We need the forearm of a 50 kg robot, 1,200 a year. It turns about its own long axis and carries the wrist. Datum is its rear joint face, x forward.

- Rear: a steel flange 176 mm across with a 102 mm spigot, 7 long, twelve M8 threads on a 160 mm circle (evenly spaced, the first 15° either side of the top), a 6 mm pin 80 above the axis, and a 6 mm hole 80 below it, into which fitters push a setting pin from the front.
- Front, at x = 542: the wrist's flange, 148 across, with a 102 mm spigot 6 long, eight M8 screws on a 128 mm circle (17.25° and 51.75° either side of top and bottom) and a 6 mm pin hole 64 to the left.
- A 30 mm drive tube spins on the axis. Its front bearing, 55 mm outside and 13 wide, starts at x = 515 and fixes it endwise. The tube goes in from the front with a 47 mm bearing on its rear end.

Load: 490 N at x = 907, and 860 N m of torque. Coolant mist outside; a grease leak from the wrist must show.

The load hangs far out and the inside must be hollow, so I cast it in A356 round a sand core, then turn and bore both ends and drill them in a jig.

The middle is a tube of 92 mm bore with walls of 11 to 14 mm, and about 7 mm at two flats for the maker's name. There the payload bends it with 490 N × 0.745 m = 365 N m, about 4 MPa.

The rear flange is 18.5 mm thick. In front of it the body narrows to 138 mm, so 16 mm washers under the M8 heads clear it by 3 mm. The front widens to a bell with an end wall about 33 mm thick, which holds the bearing and 18 mm of M8 thread. Behind the bearing's shoulder the hole is 49 mm, so the tube's 47 mm rear bearing passes. A circlip groove holds the bearing.

An 8 mm hole under the bearing lets leaked grease into the bell, where it shows at a 1/8 in drain. A plug keeps the coolant mist out of this drain, so fitters must take it out at each service to see whether the wrist leaks.

The part in CadQuery (millimetres):

```python
"""Forearm. Its rear joint face, the brief's datum, lies at x = 293 here; y is to the left and z up."""

import math
import cadquery as cq

LEAD_IN = 0.5
PIPE_1_8 = 9.728


def polar(radius, angle):
    return (radius * math.cos(math.radians(angle)), radius * math.sin(math.radians(angle)))


def groups_of(diameter, middles, count, step):
    return [polar(diameter / 2, middle + step * (k - (count - 1) / 2)) for middle in middles for k in range(count)]


def revolved(profile):
    """A round body about the x axis, from corners (radius, x) or (radius, x, blend)."""
    points = [(corner[1], corner[0]) for corner in profile]
    sketch = cq.Sketch().polygon([*points, points[0]])
    for radius, x, blend in (corner for corner in profile if len(corner) > 2):
        sketch = sketch.reset().vertices(cq.selectors.NearestToPointSelector((x, radius, 0))).fillet(blend)
    return cq.Workplane("XY").placeSketch(sketch.reset()).revolve(360, (0, 0, 0), (1, 0, 0))


ZERO_PIN = 6  # with an axis at zero, a pin of this size passes from a hole in its link into one in its reducer's case
FOREARM_START, FOREARM_END, FOREARM_FLANGE, BELL_RIB = 293, 835, 18.5, 77.5
FOREARM_PILOT = 102
BELL_WALL, BELL_BEARING_X, BELL_CORE = 802, 808, 43  # bearing 6006 locates the drive tube, and carries it while the wrist is off
BELL_GROOVE = (58, BELL_BEARING_X + 13, BELL_BEARING_X + 15.15)  # DIN 472, 55
NECK_SPOTS = groups_of(128, (90, 270), 4, 34.5)  # a long straight driver passes the wrist base's head on its way to each


def rib_section(z, grow):
    length = FOREARM_END - 8 - 748
    sketch = cq.Sketch().rect(length + 2 * grow, 16 + 2 * grow).vertices().fillet(3).reset()
    return sketch.moved(cq.Location(cq.Vector(748 + length / 2, 0, z)))


def forearm_skin():
    start, end = FOREARM_START, FOREARM_END
    skin = revolved([(0, start), (88, start), (88, start + FOREARM_FLANGE), (69, start + FOREARM_FLANGE), (68, 420, 60), (60, 455, 60), (57, 726, 6), (74, 738, 8), (75, end), (0, end)])

    # ribs along the bell
    rib = cq.Workplane("XY").placeSketch(rib_section(71, 5), rib_section(BELL_RIB, 0)).loft()
    for angle in (0, 90, 180, 270):
        skin = skin.union(rib.rotate((0, 0, 0), (1, 0, 0), angle))

    # flats for the maker's name
    flat = cq.Workplane("XY").polyline([(445, 53), (712, 53), (722, 72), (425, 72)]).close().extrude(50, both=True)
    return skin.cut(flat).cut(flat.mirror("XZ"))


def forearm_room():
    return revolved([(0, FOREARM_START), (48, FOREARM_START), (48, 312, 6), (60, 326, 6), (59, 400, 40), (46, 440, 40), (46, 735, 8), (63, 750, 8), (63, 790, 8), (51, BELL_WALL, 8), (BELL_CORE / 2, BELL_WALL), (BELL_CORE / 2, FOREARM_END), (0, FOREARM_END)])


pilot = FOREARM_PILOT / 2
rear_seat = revolved([
    (0, FOREARM_START),
    (pilot + LEAD_IN, FOREARM_START),
    (pilot, FOREARM_START + LEAD_IN),
    (pilot, FOREARM_START + 8),
    (0, FOREARM_START + 8),
])
bell_seat = revolved([
    (0, BELL_WALL - 1),
    (49 / 2, BELL_WALL - 1),
    (49 / 2, BELL_BEARING_X),
    (55 / 2, BELL_BEARING_X),
    (55 / 2, BELL_GROOVE[1]),
    (BELL_GROOVE[0] / 2, BELL_GROOVE[1]),
    (BELL_GROOVE[0] / 2, BELL_GROOVE[2]),
    (55 / 2, BELL_GROOVE[2]),
    (55 / 2, FOREARM_END - 8),
    (pilot, FOREARM_END - 8),
    (pilot, FOREARM_END - LEAD_IN),
    (pilot + LEAD_IN, FOREARM_END),
    (0, FOREARM_END),
])

forearm = forearm_skin().cut(forearm_room()).cut(rear_seat).cut(bell_seat)

# rear flange: screws, dowel and zero pin
forearm = (
    forearm.copyWorkplane(cq.Workplane("YZ", origin=(FOREARM_START, 0, 0)))
    .polarArray(80, 15, 360, 12)
    .circle(9 / 2)
    .cutBlind(FOREARM_FLANGE)
    .pushPoints([(0, 80)])
    .circle(6 / 2)
    .cutBlind(10)
    .pushPoints([(0, -80)])
    .circle(ZERO_PIN / 2)
    .cutBlind(FOREARM_FLANGE)
)

# bell face: M8 threads and dowel
forearm = (
    forearm.copyWorkplane(cq.Workplane("YZ", origin=(FOREARM_END, 0, 0)))
    .pushPoints(NECK_SPOTS)
    .cboreHole(6.8, 8, 18, 21.75)
    .pushPoints([(64, 0)])
    .hole(6, 8)
)

# the drain shows whether a seal leaks into the dry forearm
forearm = (
    forearm.copyWorkplane(cq.Workplane("YX", origin=(760, 0, -BELL_RIB)))
    .pushPoints([(0, 0)])
    .cboreHole(8.8, PIPE_1_8, 11, 16)
)

# the weep hole lets such a leak past the bearing
forearm = (
    forearm.copyWorkplane(cq.Workplane("YZ", origin=(FOREARM_END - 8, 0, 0)))
    .pushPoints([(0, -38)])
    .hole(8, FOREARM_END - 8 - BELL_WALL)
)

result = forearm
```
